Please design the carrier for a mobile robot's control units. It sits on four rubber mounts, 15 mm across with M4 threads, at x = ±110, y = ±75. Their centre, at their top faces, is the datum.

It carries three units on top:
- a computer, 115 × 110 × 42 mm and 0.75 kg, centred at x = −60, with M4 threads in its back on a 75 mm square;
- a circuit board, 110 × 80 mm, centred at x = 62, with 3.2 mm holes at 100 × 70 and bare solder joints underneath;
- an inertial sensor, 24 × 36 mm, centred at (40, 62), with M4 threads at y ± 13 from its centre.

Everything must lift out together through a hatch above, open over x = ±124 and y = −84 to +95. The space is dry and ventilated. 50 a year.

Only about a kilogram rests on four soft mounts, so strength decides nothing. The hatch and the units' footprints decide the outline. The computer and the board together reach x = ±117.5, and the hatch allows ±124. I take 238 × 166 mm with 8 mm corners, which passes the hatch with 5 mm at each side and 1 mm at its tightest edge.

A flat 2 mm sheet of 5052 is enough, laser-cut with every hole in the same run. There are no bends, so the hole pattern is as true as the laser.

The mounts, computer and sensor get 4.5 mm clearance holes for M4. The board's four holes are 4.2 mm, for standoffs pressed into the sheet, which hold its solder joints clear of the metal. The mounts' screws lie outside the computer and the board, so they can be undone from above with the units in place. There is an opening under the board and another under the computer.

The model, in CadQuery:

```python
"""Electronics plate. The centre of the mounts' top faces lies at (-40, 0, 0), so each x here is 40 less than in the brief. The front is -y."""

import cadquery as cq

HATCH_AT = (-40, 156)
DAMPER_PITCH = (220, 150)
PLATE = (238, 166, 2)
PLATE_X = HATCH_AT[0]
COMPUTER_X = -100
COMPUTER_SCREWS = (75, 75)
IMU_Y = 62
IMU_PITCH = 26
BOARD_X = 22
BOARD_SCREWS = (100, 70)

SIGNS = [(1, -1), (-1, -1), (1, 1), (-1, 1)]  # front right, front left, rear right, rear left


def grid(width, height, x=0, y=0):
    return [(x + sx * width / 2, y + sy * height / 2) for sx, sy in SIGNS]


DAMPERS = grid(*DAMPER_PITCH, PLATE_X)


def rounded(width, height, radius, x):
    return (
        cq.Workplane("XY")
        .box(width, height, PLATE[2], centered=(True, True, False))
        .edges("|Z")
        .fillet(radius)
        .translate((x, 0, 0))
    )


COMPUTER_HOLES, BOARD_HOLES = grid(*COMPUTER_SCREWS, COMPUTER_X), grid(*BOARD_SCREWS, BOARD_X)
IMU_THREADS = [(0, way * IMU_PITCH / 2) for way in (-1, 1)]
IMU_HOLES = [(x, IMU_Y + y) for x, y in IMU_THREADS]

holes = (
    cq.Workplane("XY")
    .pushPoints(DAMPERS + COMPUTER_HOLES + IMU_HOLES)
    .circle(4.5 / 2)
    .extrude(PLATE[2])
)
board_holes = cq.Workplane("XY").pushPoints(BOARD_HOLES).circle(4.2 / 2).extrude(PLATE[2])

result = (
    rounded(*PLATE[:2], 8, PLATE_X)
    .cut(holes)
    .cut(board_holes)
    .cut(rounded(70, 44, 8, BOARD_X))
    .cut(rounded(50, 50, 8, COMPUTER_X))
)
```
